Sideways steering motion passes through this part from a servo's link to two tie rods, on an indoor rover built 500 times a year. It rides on a rail carriage and moves 14.6 mm each way. From the carriage's centre, x along the rail and y to the rear, the carriage has M3 threads at (±8, ±7.5), the tie rods hang below at (±10, 33), and the servo link's pin stands at (−28, 58) with its ball 22 mm above the carriage's top. Fixed pillars, with flats at x = ±32.6 and y = 16, are to end the travel. The link pushes with up to 240 N along x. Another plate lies 10 mm above the carriage's top, ahead of y = 22.

This plate also serves as the travel stop, so its width isn't free. Straight sides at x = ±18 meet the pillars after exactly 14.6 mm and save separate stop screws.

A tongue runs back from the body to the link's pin. The link pushes about 20 mm above the plate's middle, because it has to pass at that height, so the tongue is twisted as well as bent. With 240 N that is 4.9 N m. Where the tongue is 18 mm wide and 3 mm thick, shear reaches 4900 / (0.3 x 18 x 9) = 101 MPa. 6061-T6 stands this, but it is the plate's weakest place, and it sees it only near the stops.

Thickness stays at 3 mm, which leaves 7 mm for screw heads under the plate above. The crooked outline costs nothing extra on the laser. All seven holes are 3.4 mm for M3 screws, and the corners are rounded to 3 mm.

The part in CadQuery (millimetres):

```python
"""Slider plate. The carriage's centre lies at (0, -157), and z = 0 is the face on the carriage's top."""

import cadquery as cq

WHEELBASE = 320
FRONT_Y = -WHEELBASE / 2
SIDES = (1, -1)
PLATE = 3
CORNER_R = 3
CLEAR = {3: 3.4, 4: 4.5, 5: 5.5, 6: 6.6}  # clearance holes, ISO 273 medium


def both(*points):
    """Each point on the left, then mirrored on the right."""
    return [(side * x, y) for x, y in points for side in SIDES]


RAIL_Y = -157
ARM = (-13, 36)
CARRIAGE_HOLES = (16, 15)
CARRIAGE_SCREWS = both(*[(CARRIAGE_HOLES[0] / 2, RAIL_Y + k * CARRIAGE_HOLES[1] / 2) for k in SIDES])
SLIDER_X, SLIDER_FRONT, SLIDER_MARGIN = 18, -169, 6
TIE_X, TIE_Y = 10, FRONT_Y + ARM[1]
SERVO_X = 24
SERVO_Y = -86
HORN_R = 17
DRAG_RUN = 52
DRAG_SKEW = 4
HORN_Y = SERVO_Y - HORN_R
DRAG_X = SERVO_X - DRAG_RUN
DRAG_Y = HORN_Y + DRAG_SKEW

holes = [*CARRIAGE_SCREWS, *both((TIE_X, TIE_Y)), (DRAG_X, DRAG_Y)]
m = SLIDER_MARGIN
corners = [(SLIDER_X, SLIDER_FRONT), (SLIDER_X, TIE_Y + m), (DRAG_X + 2 * m, DRAG_Y - m), (DRAG_X + m, DRAG_Y + m), (DRAG_X - m, DRAG_Y + m),
           (DRAG_X - m, DRAG_Y - 2 * m), (-SLIDER_X, TIE_Y - m), (-SLIDER_X, SLIDER_FRONT)]
plate = (
    cq.Workplane("XY")
    .polyline(corners)
    .close()
    .extrude(PLATE)
    .edges("|Z")
    .fillet(CORNER_R)
    .faces(">Z")
    .workplane(origin=(0, 0, 0))
    .pushPoints(holes)
    .hole(CLEAR[3])
)

result = plate
```
